- Closes the outer end of a small air-inlet silencer and holds its filter in place.
- Datum: the silencer's mounting shoulder, distances outward along its axis.
- Housing: moulded PP tube, 14.5 mm outside, ending at 31 mm. Its bore widens from 11.7 mm at 24.5 to 11.9 mm at the end.
- Four openings through the housing wall, at 45° to its mould parting plane, run from 24.7 to 27.2 mm and are 3.2 mm wide at the bore.
- Filter: porous sleeve, 11.2 mm outside, 7 mm bore, ending at 24.5 mm. Its inner end wedges in the housing's foot, where the bore narrows to 11.15 mm. It must have no end play, and no air may bypass it through its bore.
- Load: at most 1 bar pushing inward, about 11 N.
- Nothing may project beyond the housing.
- Should accept a 5 mm hexagon key. Made 20,000 times a year.

The cap has to lock, seat the filter and close its bore, all without a separate fastener. One PP moulding can do that because PP flexes enough to snap.

Four barbs, 2.6 mm wide, spring into the housing's openings. They reach 12.6 mm across, 0.4 mm past the bore on each side, with a sloped front to push in and a square back at 27.2 mm to hold.

The inner face lands at 24.5 mm, right on the filter's end. Tolerances on length could leave a gap there, perhaps 0.4 mm. The wedge in the housing's foot can't be counted on to hold the filter then: it is only 11.2 - 11.15 = 0.05 mm tight, less than a moulded bore and a porous sleeve vary. So the cap as drawn can leave end play. Its inner face must get four pointed pips, 0.5 mm high, which sink into the soft filter and still reach it across such a gap. A hollow spigot, 7 mm outside and 2 mm long, plugs the filter's bore. The inward 11 N spreads over the filter's 60 mm² end, only 0.18 MPa.

The body is 11.65 mm at its widest, a free fit in the bore. A hexagon recess, 5.2 mm across flats and 4.5 mm deep, takes the key and cores out the middle, leaving a 2 mm floor. The outer boss ends flush at 31 mm.

CAD program (CadQuery, mm):

```python
"""Silencer cap."""

import math

import cadquery as cq

BORE = 7
CAGE_D, CAGE_L, CAGE_FLOOR, CAGE_BORE = 14.5, 31, 1.5, (11.15, 11.9)
CATCH_X, CATCH_L, CATCH_W, CATCH_H = 27.2, 2.5, 2.6, 0.35
KEY_AF, BOSS_D, BOSS_H = 5, 10, 1
SLEEVE_L = 23
SLEEVE_PLUG = 2
KEY_DEPTH = 4.5


def turned(outline):
    """Revolves an outline, closed to its axis, about X."""
    ends = [(outline[-1][1], 0), (outline[0][1], 0)]
    return (
        cq.Workplane("XY")
        .polyline([(at, d / 2) for d, at in outline] + ends)
        .close()
        .revolve(360, (0, 0, 0), (1, 0, 0))
    )


d, face = CAGE_BORE[1] - 0.25, CAGE_FLOOR + SLEEVE_L

# four barbs
cross = (
    cq.Workplane("YZ")
    .rect(CAGE_D, CATCH_W)
    .extrude(CAGE_L)
    .union(cq.Workplane("YZ").rect(CATCH_W, CAGE_D).extrude(CAGE_L))
    .rotate((0, 0, 0), (1, 0, 0), 45)
)
barbs = turned([
    (d - 0.4, CATCH_X - CATCH_L + 0.3),
    (CAGE_BORE[1] + 2 * CATCH_H, CATCH_X - 0.5),
    (CAGE_BORE[1] + 2 * CATCH_H, CATCH_X),
]).intersect(cross)

body = turned([
    (BORE - 2, face), (BORE - 2, face - SLEEVE_PLUG), (BORE, face - SLEEVE_PLUG), (BORE, face),
    (d - 0.3, face), (d, CATCH_X), (d - 0.2, CAGE_L - BOSS_H), (BOSS_D, CAGE_L - BOSS_H), (BOSS_D - 0.2, CAGE_L),
])

key = (
    cq.Workplane(cq.Plane(origin=(CAGE_L, 0, 0), xDir=(0, 1, 0), normal=(-1, 0, 0)))
    .polygon(6, (KEY_AF + 0.2) / math.cos(math.pi / 6))
    .extrude(KEY_DEPTH, taper=1)
)

result = body.union(barbs).cut(key)
```
